On top of a garden robot a satellite antenna needs a weatherproof-looking cover with the brand's badge. Heights are from the flat deck face, positions from the antenna's centre, in mm.

- Antenna: 60 x 60 x 7, lying on the deck face. It must see the sky through the cover.
- An LED strip forms a ring round the cover, 108 inside, 111 outside, from height 2 to 8. It is glued to the cover. Its 1 mm lead goes down at x −55.2, y 0.
- A translucent ring lies over the strip. Its flange, 112.6 to 124 across, has its underside at 1.5 and is clamped from above. Its upper opening is 108.2 across.
- Nothing may stand higher than 14.5.
- Sun, rain and wiping.
- 60,000 a year.

The cover must let radio through, so metal is out. ASA does that and stands the sun.

It is a shallow cup, 107.6 mm across at the top and 10.2 mm high. Its top is 2 mm thick, which leaves 1.2 mm over the antenna. Someone who presses hard on the middle can bend it down onto the antenna, and I accept that.

The upright wall is the seat for the LED strip. At its foot a flange runs out to 123 mm and is 1.5 mm thick, so it slips under the translucent ring and the same clamp holds both. No screw shows. A 2 mm hole in the flange lets the strip's lead through.

The badge is a raised field of 66 x 26 mm that ends at 14 mm, just under the limit. It is hollow underneath, because a solid block would sink in the visible face. The moulding parts and is gated at the flange, where the ring hides both marks.

CAD program (FreeCAD, mm):

```python
"""Panel cap."""

import math

import FreeCAD as App
import Part
from FreeCAD import Vector

ROOT = 0.8


def slope(degrees):
    return math.tan(math.radians(degrees))


def outline(size, grow=0, z=0):
    """A rounded oblong of size (half length, half width, radius), grown all round by grow."""
    x, y, r = [s + grow for s in size]
    a, b = x - r, y - r
    up = Vector(0, 0, 1)
    return Part.Wire([
        Part.makeLine(Vector(-a, -y, z), Vector(a, -y, z)),
        Part.makeCircle(r, Vector(a, -b, z), up, 270, 360),
        Part.makeLine(Vector(x, -b, z), Vector(x, b, z)),
        Part.makeCircle(r, Vector(a, b, z), up, 0, 90),
        Part.makeLine(Vector(a, y, z), Vector(-a, y, z)),
        Part.makeCircle(r, Vector(-a, b, z), up, 90, 180),
        Part.makeLine(Vector(-x, b, z), Vector(-x, -b, z)),
        Part.makeCircle(r, Vector(-a, -b, z), up, 180, 270),
    ])


def prism(size, z0, z1, draft, grow=0):
    """The outline at z0, drawn to z1; it narrows on its way by draft degrees."""
    top = grow - abs(z1 - z0) * slope(draft)
    return Part.makeLoft([outline(size, grow, z0), outline(size, top, z1)], True, True)


def turned(profile):
    """A section of corners (r, z) turned about the Z axis."""
    points = [Vector(r, 0, z) for r, z in profile]
    face = Part.Face(Part.makePolygon(points + points[:1]))
    return face.revolve(Vector(0, 0, 0), Vector(0, 0, 1), 360)


def round_edges(shape, radius, z):
    """The full circles of this radius at level z."""
    return [e for e in shape.Edges
            if isinstance(e.Curve, Part.Circle)
            and abs(e.Curve.Radius - radius) < 1e-3
            and abs(e.Curve.Center.z - z) < 1e-3]


def level_edges(shape, z):
    """The edges of the badge or its hollow that lie at level z."""
    return [e for e in shape.Edges
            if e.Length < 100 and all(abs(v.Z - z) < 1e-3 for v in e.Vertexes)]


STRIP_LEAD = (-55.2, 0)

badge = (33, 13, 10)

cap = turned([(51.8, 0), (61.5, 0), (61.5, 1.5), (54, 1.5), (53.8, 10.2), (0, 10.2), (0, 8.2), (51.6, 8.2)])
cap = cap.makeFillet(0.5, round_edges(cap, 54, 1.5))
cap = cap.makeFillet(1, round_edges(cap, 51.6, 8.2))

cap = cap.fuse(prism(badge, 10.2, 14, 15)).removeSplitter()
cap = cap.cut(prism(badge, 8.2, 12, 15, -1.6))

# inside corners: the foot of the badge and the roof of its hollow
cap = cap.makeFillet(ROOT, level_edges(cap, 10.2) + level_edges(cap, 12))

cap = cap.cut(Part.makeCylinder(1, 2, Vector(STRIP_LEAD[0], STRIP_LEAD[1], 0)))

result = cap
Part.show(result)
```
